Springy metal tape, 35 mm wide, is coiled on a spool and must not spring open. Eight sprung followers, all alike, press on two such coils.

- Pivot: a fixed steel post, 5.9 mm across, between plates 45 mm apart; the spool's axis is 55.2 mm away.
- Coil radius: 37.2 mm full, 23 mm empty.
- Spool flanges reach 48 mm from the spool's axis and leave 36 mm between them, starting 6 mm above the lower plate.
- Two rollers, 7 × 30 mm, on pressed 4 mm pins: one presses the coil, the other guides the tape that leaves it. Tape may touch only rollers; it leaves at up to 16° of slant.
- A torsion spring round the pivot, 17.2 mm outside, pushes with 0.21 to 0.28 N·m through a straight leg 23 mm long.
- One follower carries a sensor on an M1.6 screw.
- Dry, -80 °C; eight a year.

The follower is two 2.5 mm cheeks joined by a web. The cheeks hold the rollers' pins at both ends with 30.4 mm between them, and the spring sits in the same room. The web lies 8.6 mm from the pivot, just where the spring's leg runs, so the leg bears on it flat.

With a 41 mm long leg the pressure roller follows the coil from full to empty in 20° of swing. The guide roller sits on a 15 mm leg, 98° round. The web's inner face is hollowed to a 42 mm radius to clear the full coil. The cheeks' ends lie 0.3 mm inside the rollers and are cut back at 16° beside the guide roller, so tape meets only the rollers.

It is 35.4 mm high between the flanges; 9 mm bosses carry the bore on to within 0.1 mm of each plate, to keep it upright.

The 0.28 N·m stresses the cheeks under 5 MPa. 7075 is milled standing, and a disc cutter clears between the cheeks. All eight have the sensor's thread.

The model, in CadQuery:

```python
"""Arm. Two cheeks and a web along x, on which the spring's leg bears.

The origin is on the pivot's axis, at the lower cheek's underside, 6.3 mm above the lower plate."""

import math
import cadquery as cq


def polar(r, degrees, centre=(0, 0)):
    return centre[0] + r * math.cos(math.radians(degrees)), centre[1] + r * math.sin(math.radians(degrees))


LEAD_IN = 0.4
BOX_H = 128
STAGE_H = 14
BASE_Z = BOX_H + STAGE_H
BASE_T = 5
BAY_H = 45
BAY_Z, TOP_Z = BASE_Z + BASE_T, BASE_Z + BASE_T + BAY_H
GEAR_T = 4
GEAR_GAP = 2
GEAR_Z = BAY_Z + GEAR_GAP
HUB_H = 36
HUB_Z = GEAR_Z + GEAR_T
PIVOT_D, PIVOT_BOSS = 6, 9
ARM_L = 41
ARM_SHORT = 15
ARM_SPLAY = 98
ARM_WEB_ANGLE = 17
ARM_Z, ARM_H, ARM_CHEEK = HUB_Z + 0.3, HUB_H - 0.6, 2.5
ARM_WEB_X, ARM_HOLLOW = (9.5, 33), ((19.2, 52.3), 42)  # the inner face clears the full coil
ARM_RELIEF = 16  # the steepest slant at which a tape runs from the coil to the guide roller; the cheeks keep behind it
ROLLER_D = 7
ROLLER_PIN = 4
PIN_PRESS = 0.02
ROLLERS = [polar(ARM_L, ARM_WEB_ANGLE), polar(ARM_SHORT, ARM_WEB_ANGLE + ARM_SPLAY)]
WIRE = 1.6
COIL_R = 7.8
MARK_SCREW = 29
MARK_Z = 5.7


def seat(places, d, size=LEAD_IN):
    """A bore with a lead-in."""
    return places.cskHole(d, d + 2 * size, 90)


ARM_WEB_Y = COIL_R + WIRE / 2
ARM_ENDS = (BAY_Z + 0.1 - ARM_Z, TOP_Z - 0.1 - ARM_Z)

eyes = [((0, 0), 6), *[(centre, ROLLER_D / 2 - 0.3) for centre in ROLLERS]]
flanks = [  # the tangent flanks
    math.degrees(math.atan2(b[1] - a[1], b[0] - a[0]) - math.acos((ra - rb) / math.dist(a, b)))
    for (a, ra), (b, rb) in zip(eyes, eyes[1:] + eyes[:1])
]
guide, eye = eyes[-1]

outline = cq.Workplane("XY").moveTo(*polar(eye, flanks[-1], guide))
for (centre, r), before, after in zip(eyes, flanks[-1:] + flanks[:-1], flanks):
    middle = before + (after - before) % 360 / 2
    outline = outline.lineTo(*polar(r, before, centre)).threePointArc(
        polar(r, middle, centre), polar(r, after, centre)
    )

hollow = cq.Workplane("XY").center(*ARM_HOLLOW[0]).circle(ARM_HOLLOW[1]).extrude(ARM_H)
relief = (
    cq.Workplane("XY")
    .box(2 * ROLLER_D, ROLLER_D, ARM_H, centered=(True, False, False))
    .translate((0, eye, 0))
    .rotate((0, 0, 0), (0, 0, 1), -ARM_RELIEF)
    .translate((*guide, 0))
)
boss = (
    cq.Workplane("XY", origin=(0, 0, ARM_ENDS[0]))
    .circle(PIVOT_BOSS / 2)
    .extrude(ARM_ENDS[1] - ARM_ENDS[0])
)
gap = (
    cq.Workplane("XY", origin=(0, 0, ARM_CHEEK))
    .rect(100, 60)
    .moveTo(ARM_WEB_X[0], ARM_WEB_Y)
    .rect(ARM_WEB_X[1] - ARM_WEB_X[0], 20, centered=False)
    .extrude(ARM_H - 2 * ARM_CHEEK)
)

arm = outline.close().extrude(ARM_H).cut(hollow).cut(relief).union(boss).cut(gap)
arm = seat(arm.faces("<Z").workplane(origin=(0, 0, 0)), PIVOT_D)
# the pins are pressed down to an anvil under the lower cheek
arm = seat(
    arm.copyWorkplane(cq.Workplane("XY", origin=(0, 0, ARM_H))).pushPoints(ROLLERS),
    ROLLER_PIN - PIN_PRESS,
)
arm = arm.copyWorkplane(cq.Workplane("XZ", origin=(MARK_SCREW, ARM_WEB_Y, MARK_Z))).hole(1.6, 6)

result = arm
```
